What touches the car on our dolly is a pad on each support. It must carry a painted sill without marking it.

The pad sits on a steel floor 76 mm wide and 100 mm long, which is the datum. Two 6 mm holes go through the 5 mm floor, at 16 mm either side of centre across the width. The floor's long sides have steel wings that rise outward to 18.5 mm, and the sill must stay clear of them.

Along the sill's underside runs a weld seam, 10 mm deep and 5 mm thick, parallel to the 100 mm side. The sill's flats beside it should carry the load of 9.81 kN, not the seam. Oil, dust and wash water are normal. We need 4,000 a year, and one small mould is available for this part.

Polyurethane at 90 Shore A is firm enough for the load and soft on paint, and it can be cast in a simple mould. The block covers the whole floor, 76 x 100 mm, and is 22 mm thick, so it stands 3.5 mm above the wings.

A groove runs the full length, about 9 mm wide below its rounded mouth and 12 mm deep. The 10 mm seam hangs free in it, and 10 mm of solid material stays below. The lands on both sides have about 4,900 mm², so the pressure is 2 MPa. A seam deeper than 12 mm would stand on the groove's floor.

Two plain pips, 5.6 mm across and 4 mm long, locate it in the holes while the bond sets. The sides have 1.5 degrees of draft and the groove opens upward, so a two-part mould releases it without cores. Edges at the top are rounded to 3 mm.

The part in CadQuery (millimetres):

```python
"""Pad."""

import math

import cadquery as cq

DRAIN_D = 6
SADDLE_L = 100
PAD_W, PAD_H, PAD_R, PAD_DRAFT, GROOVE_W, GROOVE_H = 76, 22, 3, 1.5, 10, 12
PIP_D, PIP_H, PIP_PITCH = DRAIN_D - 0.4, 4, 32

outline = cq.Sketch().rect(PAD_W, SADDLE_L).vertices().fillet(5)
pad = cq.Workplane("XY").placeSketch(outline).extrude(PAD_H, taper=PAD_DRAFT)

# takes the sill's seam
floor_w = GROOVE_W - 2 * GROOVE_H / math.tan(math.radians(85))
groove = (
    cq.Workplane("XZ")
    .polyline(
        [
            (-GROOVE_W / 2, PAD_H),
            (-floor_w / 2, PAD_H - GROOVE_H),
            (floor_w / 2, PAD_H - GROOVE_H),
            (GROOVE_W / 2, PAD_H),
        ]
    )
    .close()
    .extrude(SADDLE_L, both=True)
    .edges("|Y")
    .edges("<Z")
    .fillet(PAD_R)
)
pad = pad.cut(groove).edges(">Z").fillet(PAD_R)

# plain pips locate it
pips = (
    cq.Workplane("XY")
    .rarray(PIP_PITCH, 1, 2, 1)
    .circle(PIP_D / 2)
    .extrude(-PIP_H, taper=PAD_DRAFT)
)

result = pad.union(pips)
```
